This cover closes the back of a camera quadcopter and forms the top of its tail. Dimensions are in mm: y rearward from the craft's middle, z up from the ground.

1. It fills an opening in the upper shell with a gap of 0.15 all round. The cover starts at y = −62.5 and has a half width of 16.6 at y = −41, 6.5 at 27 and 20.8 at 45, flush with a back 38 high at y = −58, 44.5 at 3 and 40 at 58. The tail ends at y = 68.6, down to z = 25.5.
2. The shell offers seats on the centre line at y = −38, −13 and 40, at z = 35.6, 37 and 35.8, with 2 mm holes for thread-forming screws of 1.7 from below that rise 3.8.
3. It carries a satellite receiver: two 2 mm holes at y = 7 and 33.5, upper face z = 36.8, for screws of the same size that rise 4.2 above it. Signals must pass through the cover.
4. A 7.8 button at y = −1.8 passes through; its 9.8 flange must stop at z = 41.4.
5. Four light rods, 1.2 across, show at y = 46, 49, 52 and 55.
6. A radio antenna, 1.6 across and 31 long, lies crosswise at y = 58.4, z = 32.6.
7. Outdoor use; 60,000 a year.

Satellite signals rule out metal, so the cover is moulded ABS, 1.2 mm thick, sprayed grey with a paint that lets them through. The screws come from below, so five 3.6 mm bosses hang from the inside: three reach the shell's seats and two hold the receiver. Their pilots are at least 4.3 deep, more than the 3.8 mm that the shell screws need and the 4.2 mm of the receiver's.

The button passes a countersunk 8.2 mm hole. A collar round it reaches down to z = 41.4 and stops the flange. The four light holes are 1.4 mm, 0.1 clear of the rods all round.

Two thin ribs, 10 mm either side of the middle, have 1.7 mm grooves for the antenna, which is glued in. The cover is gated under its rim at the tail, where the mark is hidden.

CAD program (build123d, mm):

```python
"""Top cover."""

import functools
import math
from build123d import *

PARTING = 25.5                  # where the shells meet
WALL = 1.2
BACK = [(-69, 19.6, (19.4, 30.5), (16.6, 34.6), (13.6, 36.0), 36.3, 0),
        (-58, 20.9, (20.7, 31.0), (17.0, 35.4), (12.6, 37.8), 38.2, 0),
        (-43, 22.3, (22.1, 32.0), (18.0, 36.4), (11.0, 39.8), 40.4, 0),
        (-27, 22.5, (22.3, 33.0), (16.0, 38.6), (9.4, 41.6), 42.3, 0),
        (-12, 22.5, (22.3, 33.0), (15.0, 40.4), (7.6, 43.0), 43.7, 0),
        (3, 22.5, (22.3, 33.0), (15.0, 41.4), (6.5, 43.7), 44.5, 0.2),
        (19, 22.5, (22.3, 33.0), (15.0, 41.6), (6.5, 43.2), 44.3, 0.45),
        (33, 22.5, (22.3, 33.0), (15.5, 39.8), (6.5, 42.0), 43.2, 0.45),
        (46, 22.4, (22.2, 33.0), (16.5, 38.6), (6.5, 40.7), 41.7, 0.35),
        (58, 21.2, (21.0, 33.0), (15.5, 37.6), (6.5, 39.1), 39.9, 0.2),
        (71, 18.5, (18.3, 31.5), (14.0, 35.2), (6.5, 36.7), 37.3, 0)]
BELLY = [(-69, 19.6, (19.0, 22.0), (16.2, 14.6), (14.4, 14.2), 13.6, 0),
         (-58, 20.9, (20.3, 20.0), (17.6, 12.3), (14.6, 11.9), 11.3, 0),
         (-43, 22.3, (21.9, 15.5), (20.0, 8.6), (14.6, 8.3), 8.0, 0),
         (-27, 22.5, (22.2, 13.0), (20.8, 7.4), (14.5, 7.2), 7.0, 0),
         (-12, 22.5, (22.2, 13.0), (20.8, 7.3), (14.5, 7.1), 7.0, 0),
         (3, 22.5, (22.2, 13.0), (20.8, 7.3), (14.5, 7.1), 7.0, 0),
         (19, 22.5, (22.2, 13.0), (20.8, 7.3), (14.5, 7.1), 7.0, 0),
         (33, 22.5, (22.2, 13.0), (20.8, 7.3), (14.5, 7.1), 7.0, 0),
         (46, 22.4, (22.1, 13.0), (20.7, 7.3), (14.5, 7.1), 7.0, 0),
         (58, 21.2, (20.9, 14.0), (19.4, 8.3), (13.5, 8.1), 7.9, 0),
         (71, 18.5, (18.2, 16.5), (16.6, 11.8), (12.0, 11.5), 11.2, 0)]
TAIL = [(23.5, 46), (19.1, 59.8), (12.8, 65.2), (0, 68.6)]       # plan of the tail, side to centre
TAIL_ROUND = [(0, 0.25), (6, 0.5), (10, 1.1), (13, 2.6), (16, 6), (19, 11)]   # distance from the parting, set-back
COVER_NOSE = [(0, -62.5), (11.8, -61.4), (13.9, -58.6), (16.6, -41.2)]
COVER_SIDE = [(14.2, -38.0), (12.3, -33), (11.4, -26), (9.9, -11.8), (8.4, 3.6), (6.9, 18.9), (6.5, 26.6), (7.8, 32.5), (11.2, 37.7), (16.3, 41.9), (20.8, 44.8),
              (25, 50)]
BUTTON_Y, BUTTON_D, BUTTON_TOP = -1.8, 7.8, 44.6
LAMP_Y, LAMP_PITCH, LAMP_D = 50.5, 3, 1.4
PILOT = 1.35
BOSS = 3.6
BRIDGES = [(-38, 35.6), (-13, 37), (40, 35.8)]
COLLAR_Z = 41.4
GPS_Z = 36
GPS_SCREWS = (7, 33.5)
GPS_BOARD = (22, 32, 0.8)
WHIP, WHIP_AT, WHIP_CRADLES = (1.6, 31), (1, 58.4, 32.6), 10        # the radio's quarter wave, across the tail and clear of cells and copper


def tan(degrees):
    return math.tan(math.radians(degrees))


def block(x0, x1, y0, y1, z0, z1):
    return Solid.make_box(x1 - x0, y1 - y0, z1 - z0, Plane((x0, y0, z0)))


def half_space(up):
    """All that lies above (1) or below (-1) the parting."""
    return block(-150, 150, -150, 150, *sorted((PARTING, PARTING + 60 * up)))


def post(x, y, free, root, d, draft=0.5):
    """A round boss, pin or cored hole along z: d across at its free end, wider toward its root."""
    long, place = abs(root - free), Plane((x, y, free), z_dir=(0, 0, root - free))
    return Solid.make_cone(d / 2, d / 2 + long * tan(draft), long, place) if draft else Solid.make_cylinder(d / 2, long, place)


def rib(x0, x1, y0, y1, free, root, draft=0.6):
    """A rib, pad or cored slot along z with these sizes at its free end, wider toward its root."""
    grow = abs(root - free) * tan(draft)
    (x0, x1), (y0, y1) = sorted((x0, x1)), sorted((y0, y1))
    wedge = Solid.make_wedge(x1 - x0, abs(root - free), y1 - y0, -grow, -grow, x1 - x0 + grow, y1 - y0 + grow, Plane.XY)
    return Location((x0, y1, free), (90, 0, 0)) * wedge if root > free else Location((x0, y0, free), (-90, 0, 0)) * wedge


def inset(points, by):
    """An open polygon moved to its left."""
    ways = [(Vector(b) - Vector(a)).normalized() for a, b in zip(points, points[1:])]
    lefts = [Vector(-w.Y, w.X) for w in (ways[0], *ways, ways[-1])]
    moved = [Vector(p) + (m + n) * (by / (1 + m.dot(n))) for p, m, n in zip(points, lefts, lefts[1:])]
    return [(p.X, p.Y) for p in moved]


def both_sides(half):
    """A half outline that ends on the centre line, with its mirror image."""
    return [*half, *((-x, y) for x, y in half[-2::-1])]


def arch(points, cuts, place, up, wall):
    """A closed section: Bezier spans through a control polygon (across, height from the parting), on a skirt that runs past the parting."""
    skirt = -0.6 - 0.5 * wall
    points = [(points[0][0], skirt), *points[1:-1], (points[-1][0], skirt)]
    spots = [place(s, PARTING + up * h) for s, h in points]
    spans = [Edge.make_bezier(*spots[a:b + 1]) for a, b in zip(cuts, cuts[1:])]
    return Wire([*spans, Edge.make_line(spots[-1], spots[0])])


@functools.cache
def fuselage(up, wall=0.0):
    """The back (1) or the belly (-1), or what lies so far under its skin."""
    sections = []
    for y, half, flank, shoulder, crease, centre, ridge in BACK if up > 0 else BELLY:
        side = [(half, PARTING), flank, shoulder, crease, (crease[0] / 2, centre - ridge), (0, centre)]
        points = inset(both_sides([(x, abs(z - PARTING)) for x, z in side]), wall)
        sections.append(arch(points, (0, 3, 5, 7, 10), lambda x, z: Vector(x, y, z), up, wall))
    return Solid.make_loft(sections)


@functools.cache
def tail(up, wall=0.0):
    """What the tail's round end leaves of the fuselage."""
    sections = []
    for rise, back in [(-2, 0), *TAIL_ROUND[1:]]:
        z, by = PARTING + up * rise, back + wall * (1 + back / 8)
        points = [Vector(x, y - by * (1 - (x / TAIL[0][0]) ** 2 / 2), z) for x, y in both_sides([(x - wall * (x / TAIL[0][0]) ** 2, y) for x, y in TAIL])]
        corners = [points[-1], Vector(-30, 40, z), Vector(-30, -80, z), Vector(30, -80, z), Vector(30, 40, z), points[0]]
        sections.append(Wire([Edge.make_spline(points, parameters=[0, 14, 22, 35, 48, 56, 70]), *(Edge.make_line(p, q) for p, q in zip(corners, corners[1:]))]))
    return Solid.make_loft(sections)


@functools.cache
def cover_prism(gap=0.0):
    """The plan of the grey cover, through the whole height of the back."""
    edge = inset([(-COVER_NOSE[1][0], COVER_NOSE[1][1]), *COVER_NOSE, *COVER_SIDE], -gap)[1:]
    with BuildPart() as part:
        with BuildSketch(Plane.XY.offset(PARTING - 3)):
            with BuildLine():
                ThreePointArc((-edge[1][0], edge[1][1]), edge[0], edge[1])
                for side in (1, -1):
                    points = [(side * x, y) for x, y in edge]
                    RadiusArc(points[1], points[2], -3 * side)
                    Line(points[2], points[3])
                    Spline(*points[3:])
                    Polyline(points[-1], (points[-1][0], 75), (0, 75))
            make_face()
        extrude(amount=30)
    return part.part.solid()


def left_and_right(*shapes):
    return [*shapes, *(s.mirror(Plane.YZ) for s in shapes)]


LAMPS_Y = [LAMP_Y + LAMP_PITCH * (k - 1.5) for k in range(4)]
OVER = 48


def cover_bosses():
    """y and foot of the bosses under the cover."""
    return [*BRIDGES, *((y, GPS_Z + GPS_BOARD[2]) for y in GPS_SCREWS)]


@functools.cache
def make_top_cover():
    _, whip_y, whip_z = WHIP_AT
    cradles = left_and_right(rib(WHIP_CRADLES - 0.4, WHIP_CRADLES + 0.4, whip_y - 1.8, whip_y + 1.8, whip_z, OVER))
    room = (fuselage(1, WALL) & tail(1, WALL)).cut(post(0, BUTTON_Y, COLLAR_Z, OVER, BUTTON_D + 2.4), *(post(0, y, z, OVER, BOSS) for y, z in cover_bosses()), *cradles)
    with BuildPart() as part:
        add(fuselage(1))
        add(tail(1), mode=Mode.INTERSECT)
        add(half_space(-1), mode=Mode.SUBTRACT)
        add(room, mode=Mode.SUBTRACT)
        add(cover_prism(), mode=Mode.INTERSECT)
        add([post(0, y, z + 4.8, z, PILOT) for y, z in cover_bosses()[1:]] + [post(0, BRIDGES[0][0], BRIDGES[0][1] + 4.3, BRIDGES[0][1], PILOT)], mode=Mode.SUBTRACT)
        with Locations((0, BUTTON_Y, BUTTON_TOP)):
            CounterSinkHole(BUTTON_D / 2 + 0.2, BUTTON_D / 2 + 1.4, depth=5, counter_sink_angle=100)
        with Locations(*((0, y, BUTTON_TOP) for y in LAMPS_Y)):
            Hole(LAMP_D / 2, depth=8)
        with Locations((0, whip_y, whip_z)):
            Cylinder(WHIP[0] / 2 + 0.05, 2 * WHIP_CRADLES + 2, rotation=(0, 90, 0), mode=Mode.SUBTRACT)
    return part.part


result = make_top_cover()
```
